Two round circuit boards sit one above the other in the head of a vacuum gauge. The upper one measures currents down to 0.1 µA with parts on its underside, and stray fields from outside would upset the reading. Design the screen that surrounds the space between the boards.

Heights are from the lower board's top face, angles from the socket's centre line.

- Lower board: Ø68, 1.6 thick. Four earthed slots, 4 × 1 mm, lie along a circle of radius 32.15 at ±25° and ±125°.
- Upper board: Ø63, from 17 to 18.6, fitted after the screen. Its earth layer closes the top.
- Socket: 15.3 wide and 13.8 high, passing out through the screen at 0°.
- Ribs of the cap outside leave Ø68 free.
- No load beyond handling; dry air, 5 to 60 °C ambient.
- 3,000 a year, one per gauge.

The screen has to conduct, solder easily and follow a circle, so it is a band of 0.3 mm brass, laser cut flat, rolled and tinned. At 3,000 a year it needs no press tool.

The inner radius is 32 mm, which leaves 0.5 mm around the upper board, so that board drops in after the band is soldered. The band is 18.6 mm high and ends level with the board's top face. The board's earth layer then serves as the lid, and no separate cover is needed.

A 30° opening lets the socket through. It measures 2 × 32 × sin 15° = 16.6 mm across, or 0.6 mm clear on each side. It runs the full height, so the band can be rolled from one strip and lowered over the socket.

Four tabs, 3 mm wide and 2.8 mm long, pass through the 1.6 mm board and stand out 1.2 mm for solder. Two of them sit 10° from the band's ends, where it would otherwise spring open.

CAD program (CadQuery, mm):

```python
"""Faraday shield. Angles count from +X; the socket's centre line points to -Y, at 270 degrees."""

import cadquery as cq

WALL = 2
SPACER_H = 17
BOARD_T = 1.6
SHIELD_R, SHIELD_T, SHIELD_GAP, TAB_ANGLES = 32, 0.3, 30, (295, 35, 145, 245)
TAB_W = 3
TAB_L = 2.8
SHIELD_H = SPACER_H + BOARD_T
TABS = [
    cq.Location((0, 0, 0), (0, 0, 1), a) * cq.Location((SHIELD_R + SHIELD_T / 2, 0, 0))
    for a in TAB_ANGLES
]

shield = (
    cq.Workplane("XZ")
    .moveTo(SHIELD_R, 0)
    .rect(SHIELD_T, SHIELD_H, centered=False)
    .revolve(360 - SHIELD_GAP, (0, 0), (0, 1))
    .rotate((0, 0, 0), (0, 0, 1), SHIELD_GAP / 2 - 90)
)
ring = cq.Workplane("XY").circle(SHIELD_R + SHIELD_T).circle(SHIELD_R).extrude(-TAB_L)
tabs = cq.Workplane("XY").pushPoints(TABS).rect(WALL, TAB_W).extrude(-TAB_L).intersect(ring)

result = shield.union(tabs)
```
